This is the rear half of a toy robot's left leg, which swings outward by 57° and rolls on wheels in the heel. Datum: hip axis, seam plane; places are (outward, up) in mm.

- Hip: a fixed post passes through, 7.45 mm thick at the seam and 7.6 mm at 6 mm behind it. Round the hip the torso leaves 6.4 mm behind the seam.
- Wheel: 22 mm across, 9.3 to 13.8 mm behind the seam. It runs free on a 2 × 32 mm steel axle at (4.4, −47), centred on the seam. The leg must hold the axle.
- Front half: 4 mm screw bosses at (10.8, −15.5) and (−3.5, −20.5) stand 0.8 mm past the seam; 2 × 6 mm screws come from behind. A 2 mm peg stands at (13, −30.5).
- Shoe: an ankle disc of 8.5 mm radius at (15, −43.8) slides in from the toe and is cemented. A tongue of the shoe's sole reaches back between the wheels, as far as (6.5, −57.2) to (6.5, −55.8), and 8.9 mm behind the seam.
- It carries 1.9 N at the wheels together with the front half, and must survive drops.
- 200,000 a year.

The leg has to be thin at the top and thick at the heel. The hub is 6 mm deep, to turn inside the torso's slot. Below it the thigh steps out to 14.5 mm, and the shin deepens steadily to about 17 mm at the axle, enough to cover the axle's end at 16 mm.

At the heel a boss of 4.4 mm starts 0.15 mm outside the wheel and holds 2 mm of the axle in a 1.97 mm hole. The slight press keeps the axle from turning, so the wheel runs on smooth steel. The heel slot leaves at least 0.2 mm each side of the wheel's rim.

The hip bore is 7.8 mm at the rear face and widens toward the seam for draft. It is tightest, with about 0.2 mm of play, where the post is thickest.

Two posts take the screw heads in wells, and their mouths fit round the front half's bosses. A round notch open to the toe receives the ankle disc. Walls are 1.5 mm, in moulded ABS.

The part in build123d (millimetres):

```python
"""Left leg rear."""

import math
from functools import cache
from build123d import *

FRONT, REAR = -1, 1  # the shells part in the plane y = 0
THIN = 1.5  # the leg's wall
DRAFT = 0.6  # bosses, ribs and bores
SHELL_DRAFT = 1.5
CORNER = THIN / 2
PILLOW = ((0, 0), (0, 0.63), (0.33, 0.98), (0.94, 1))  # the curve of a limb's edge: share of its drawing in, and of its depth
FIT = 0.1  # gap round a trapped piece
ABS_GRIP = 0.03
SMALL_SCREW = (2, 6, 3.8, 1.65)
SPIGOT = 0.8  # a boss enters the post that faces it
PEG_D = 2
NOTCHES, NOTCH_SPAN = 12, 7  # round the hub of an arm or leg; half the angle that each takes
LEG_HUB, LEG_HUB_DEPTH = ((-8.5, -19.5, 2, 0.5), (10.2, -15, 2, 0.5), (8.5, -6, 2, 0.5), (5, 5, 3, 0.5), (-4, 10, 4, 0.5), (-11.3, 4, 4, 0.5)), 6
THIGH, THIGH_DEPTH = ((-11.8, -14.2, 0.8, 0.6), (1, -13.6, 3, 0.6), (7.2, -11.8, 2.5, 0.6), (11.9, -7.6, 0.8, 2.5), (15.8, -12, 1.5, 3.6), (15.6, -20.7, 1, 0.5), (-7.6, -26.9, 2, 3.5)), 14.5
KNEE, KNEE_DEPTH = ((-7.2, -22, 0.8, 0.3), (13.2, -16.2, 0.8, 5.5), (16, -28.2, 0.8, 0.3), (-4.3, -34.6, 0.8, 3.2)), 13
SHIN, SHIN_DEPTH, SHIN_TAPER = ((-6.4, -29.9, 1.2, 0.6), (17, -22.9, 1.5, 9), (29, -37.6, 2, 4), (20, -57.3, 2, 0.4), (-5.6, -57.3, 12, 2.5)), 12.7, -0.095
SHOE = ((6, -57.4, 0.8, 0.4), (41.9, -55.9, 1, 17), (39.4, -42.2, 6, 9), (24, -35.6, 3, 5), (6, -35.5, 0.8, 0.3))
ANKLE = (15, -43.8)
ANKLE_R = 8.5
INSTEP = ((30.5, -36.2), (23.3, -41), (12.3, -53), (9, -58.5))  # where shin and shoe meet: top, notch, heel, sole
SHOE_AIM = -42  # the shoe slides on from there
LEG_SCREWS = ((10.8, -15.5), (-3.5, -20.5))
LEG_PEG = (13, -30.5)
HIP_BORE = 7.8
HIP_HUB_R, HIP_NOTCH = 5.5, 0.45
SOLE_TONGUE_X, CEMENT = (6.5, 12.5), 0.04
WHEEL = (4.4, -47)
WHEEL_R = 11
WHEEL_Y = (9.3, 13.8)
WHEEL_SLOT_TOP = -39
AXLE_D, AXLE_L = 2, 32
SECTOR_AIM = 160
SECTOR_FACE = 7
SECTOR_NOSE_AIM = 165
SECTOR_Y = LEG_HUB_DEPTH + SECTOR_FACE  # how far gear and hub stand before the seam


def slope(degrees):
    return math.tan(math.radians(degrees))


def polar(radius, degrees, about=(0, 0)):
    return about[0] + radius * math.cos(math.radians(degrees)), about[1] + radius * math.sin(math.radians(degrees))


def inset(points, by):
    """The polygon with each edge moved inward; by is one size, or one for each edge."""
    count = len(points)
    by = by if isinstance(by, list) else [by] * count
    turn = math.copysign(1, sum(a[0] * b[1] - b[0] * a[1] for a, b in zip(points, (*points[1:], points[0]))))
    lines = []
    for a, b, move in zip(points, (*points[1:], points[0]), by):
        long = math.dist(a[:2], b[:2])
        nx, nz = -turn * (b[1] - a[1]) / long, turn * (b[0] - a[0]) / long
        lines.append((nx, nz, nx * a[0] + nz * a[1] + move))
    return [((c * e - b * f) / (a * e - b * d), (a * f - c * d) / (a * e - b * d)) for (a, b, c), (d, e, f) in zip((lines[-1], *lines), lines)]


def fore(u, v, w):
    """Outlines of pieces that are pulled along y are drawn in x and z."""
    return Vector(u, w, v)


def upright(u, v, w):
    return Vector(u, v, w)


def prism(points, start, end, draft=DRAFT, frame=fore):
    """A polygon drawn at start and narrowing toward end."""
    ends = ((points, start), (inset(points, abs(end - start) * slope(draft)), end))
    return Solid.make_loft([Wire.make_polygon([frame(*p[:2], w) for p in outline]) for outline, w in ends], ruled=True)


def oblong(u0, u1, v0, v1):
    return ((u0, v0), (u1, v0), (u1, v1), (u0, v1))


def pin(at, d, start, end, draft=DRAFT, frame=fore):
    """A round boss or hole of diameter d at start, narrowing toward end (widening, if the draft is negative)."""
    base = Plane(frame(*at, start), z_dir=frame(0, 0, end - start))
    if not draft:
        return Solid.make_cylinder(d / 2, abs(end - start), base)
    return Solid.make_cone(d / 2, d / 2 - abs(end - start) * slope(draft), abs(end - start), base)


def turned(profile, axis=Axis.Z):
    """A profile of (radius, height) turned about an axis."""
    return Plane(axis.position, z_dir=axis.direction) * Solid.revolve(Face(Wire.make_polygon([(r, 0, h) for r, h in profile])), 360, Axis.Z)


def pillow(outline, depth, side, wall=0.0, taper=(0, 0), frame=fore, past=0.4):
    """Half of a cushion-shaped body: the outline lies in the parting, and each edge draws in toward the full depth.
    taper: how the depth grows along the outline's two axes. With wall: the room inside, which reaches past the parting."""
    lengths = [math.dist(a[:2], b[:2]) for a, b in zip(outline, (*outline[1:], outline[0]))]
    low, sections = -past * bool(wall), []
    for drawn, rise in PILLOW:
        moves = [wall + slope(SHELL_DRAFT) * depth * rise + max(row[3] - 0.8 * max(wall, 0), 0) * drawn for row in outline]
        points = [frame(u, v, side * (low + (depth + taper[0] * u + taper[1] * v - wall - low) * rise)) for u, v in inset(outline, moves)]
        corners = [(p + (points[i - 1] - p) * (outline[i][2] / lengths[i - 1]), p, p + (points[(i + 1) % len(points)] - p) * (outline[i][2] / lengths[i])) for i, p in enumerate(points)]
        sections.append([span for a, b in zip(corners, (*corners[1:], corners[0])) for span in (a, (a[2], b[0]))])
    ends = [Face(Wire([Edge.make_bezier(*span) for span in section])) for section in (sections[0], sections[-1])]
    return Solid(Shell([*ends, *(Face.make_bezier_surface([list(span) for span in patch]) for patch in zip(*sections))])).fix()


@cache
def leg_skin(side, wall=0.0):
    """The bodies of the left leg: hub, thigh, knee and shin."""
    return [pillow(LEG_HUB, LEG_HUB_DEPTH, side, wall), pillow(THIGH, THIGH_DEPTH, side, wall), pillow(KNEE, KNEE_DEPTH, side, wall), pillow(SHIN, SHIN_DEPTH, side, wall, (0, SHIN_TAPER))]


def trimmed(features, skin, side, frame=fore):
    """Bosses and ribs, drawn over-long, cut off where they reach the surface skin (inside the wall)."""
    with BuildPart() as outside:
        add(prism(oblong(-99, 99, -99, 199), side * 0.3, side * 99, 0, frame))
        add(skin, mode=Mode.SUBTRACT)
    with BuildPart() as inside:
        add(list(features))
        add(outside.part, mode=Mode.SUBTRACT)
    return inside.part


def seat(meet, way=1):
    """Where the screw's head bears."""
    return meet + way * (SPIGOT + 1.4)


def post(at, screw, meet, outer, frame=fore):
    return pin(at, screw[2] + 2.8, meet, outer, -DRAFT, frame)


def well(at, screw, meet, outer, frame=fore, grow=0.0):
    way = math.copysign(1, outer - meet)
    return pin(at, screw[2] + 0.4 + 2 * grow, seat(meet, way) - way * grow, outer, -DRAFT, frame)


def post_holes(at, screw, meet, outer, frame=fore):
    way = math.copysign(1, outer - meet)
    return [well(at, screw, meet, outer, frame), pin(at, screw[0] + 0.25, meet, meet + 3 * way, 0, frame), pin(at, 2 * screw[0] + 0.2, meet - way, meet + way * SPIGOT, 0, frame)]


def boss(at, screw, top, outer, frame=fore):
    return pin(at, 2 * screw[0], top, outer, -DRAFT, frame)


def stud(d, tip, root, lead=0.4):
    """A pivot along y with a lead-in at its tip; it widens toward its root."""
    long = abs(root - tip)
    return turned(((0, 0), (d / 2 - lead, 0), (d / 2, lead), (d / 2 + (long - lead) * slope(DRAFT), long), (0, long)), Axis((0, tip, 0), (0, root - tip, 0)))


def pilot(at, screw, top, bottom, frame=fore):
    """The pilot hole of a thread-forming screw, with its lead-in."""
    r, deep = 0.4 * screw[0], abs(bottom - top)
    return turned(((0, -0.1), (r + 0.4, -0.1), (r, 0.3), (r - deep * slope(DRAFT), deep), (0, deep)), Axis(frame(*at, top), frame(0, 0, bottom - top)))


def notch(radius, depth, aim):
    """A V in the rim of a hub."""
    return [polar(radius + less, aim + way * NOTCH_SPAN) for way, less in ((1, 0.05), (0, -depth), (-1, 0.05))]


def shoe_zone(grow=0.0):
    """All that lies on the toe's side of the line between shin and shoe, behind the seam."""
    return prism(inset((*INSTEP, (50, -60), (50, -30)), -grow), 0, 25)


def ankle_seat():
    """The round notch for the shoe's ankle disc, open toward the toe."""
    with BuildPart() as notch:
        with BuildSketch(Plane.XZ):
            SlotCenterPoint(polar(3, SHOE_AIM, ANKLE), ANKLE, 2 * (ANKLE_R + CEMENT))
        extrude(amount=25, both=True)
    return notch.part


def on_half(side, shape):
    """A shape drawn for the rear half, or its mirror image for the front."""
    return shape if side == REAR else shape.mirror(Plane.XZ)


def wheel_slot(side):
    """The slot in the heel; it widens toward the sole."""
    return prism(oblong(WHEEL[0] - WHEEL_R - 1, WHEEL[0] + WHEEL_R + 1, side * (WHEEL_Y[0] - 0.2), side * (WHEEL_Y[1] + 0.2)), WHEEL_SLOT_TOP, -75, -DRAFT, upright)


def sole_tongue(grow=0.0):
    """The shoe's sole reaches back between the wheels."""
    half = WHEEL_Y[0] - 0.4 + 10 * grow
    return prism(oblong(SOLE_TONGUE_X[0] - grow, SOLE_TONGUE_X[1], SHOE[0][1] + 0.2 - 20 * grow, SHOE[0][1] + 1.6 + 10 * grow), -half, half, 0)


def hip_hub():
    """The notched hub that the hip gear grips"""
    aims = [SECTOR_AIM + SECTOR_NOSE_AIM + 360 * k / NOTCHES for k in range(NOTCHES)]
    with BuildPart() as hub:
        add(stud(2 * (HIP_HUB_R - (SECTOR_FACE - 0.4) * slope(DRAFT)), -SECTOR_Y, 1 - LEG_HUB_DEPTH))
        add([prism((*notch(HIP_HUB_R, HIP_NOTCH, aim), polar(HIP_HUB_R + 1, aim)), -LEG_HUB_DEPTH, -SECTOR_Y - 1, -DRAFT) for aim in aims], mode=Mode.SUBTRACT)
    return hub.part


def leg_hollow(side):
    """The room in a leg, with rounded corners where the hub and the top of the thigh carry it."""
    hub, _, *lower = leg_skin(side, THIN)
    thigh = pillow([(*corner, max(edge, THIN + CORNER)) for *corner, edge in THIGH], THIGH_DEPTH, side, THIN)
    with BuildPart() as room:
        add(hub)
        fillet(room.faces().sort_by(Axis((0, 0, 0), (0, side, 0)))[-1].edges(), CORNER)
        add([thigh, *lower])
    return room.part


@cache
def leg_half(side):
    with BuildPart() as leg:
        add(leg_skin(side))
        add(leg_hollow(side), mode=Mode.SUBTRACT)
        add([on_half(side, shoe_zone(CEMENT)), ankle_seat(), wheel_slot(side), sole_tongue(CEMENT)], mode=Mode.SUBTRACT)
        add([pin((0, 0), HIP_BORE + 2.5, 0, side * (LEG_HUB_DEPTH - 1), -DRAFT), pin(WHEEL, 2.2 * AXLE_D, side * (WHEEL_Y[1] + 0.15), side * (AXLE_L / 2 + 0.5), 0)])
        if side == FRONT:
            add(hip_hub())
        hip_bore = pin((0, 0), HIP_BORE, LEG_HUB_DEPTH + 0.1, -1, -DRAFT) if side == REAR else pin((0, 0), HIP_BORE, 1, -SECTOR_Y - 0.1)
        add([hip_bore, pin(WHEEL, AXLE_D - ABS_GRIP, 0, side * (AXLE_L / 2 + 0.15), 0)], mode=Mode.SUBTRACT)
        add(trimmed([pin(LEG_PEG, 2 * PEG_D, 0, side * 20, -DRAFT)], pillow(SHIN, SHIN_DEPTH, side, THIN / 3, (0, SHIN_TAPER)), side))
        if side == REAR:
            add(trimmed([post(at, SMALL_SCREW, 0, THIGH_DEPTH - 0.7) for at in LEG_SCREWS], pillow(THIGH, THIGH_DEPTH, REAR, THIN / 3), REAR))
            add([pin(LEG_PEG, PEG_D + FIT, 0, 12), *(hole for at in LEG_SCREWS for hole in post_holes(at, SMALL_SCREW, 0, 20))], mode=Mode.SUBTRACT)
        else:
            add([pin(LEG_PEG, PEG_D, 0, 3), *(boss(at, SMALL_SCREW, SPIGOT, 1.2 - THIGH_DEPTH) for at in LEG_SCREWS)])
            add([pilot(at, SMALL_SCREW, SPIGOT, 2 - THIGH_DEPTH) for at in LEG_SCREWS], mode=Mode.SUBTRACT)
    return leg.part


result = leg_half(REAR)
```
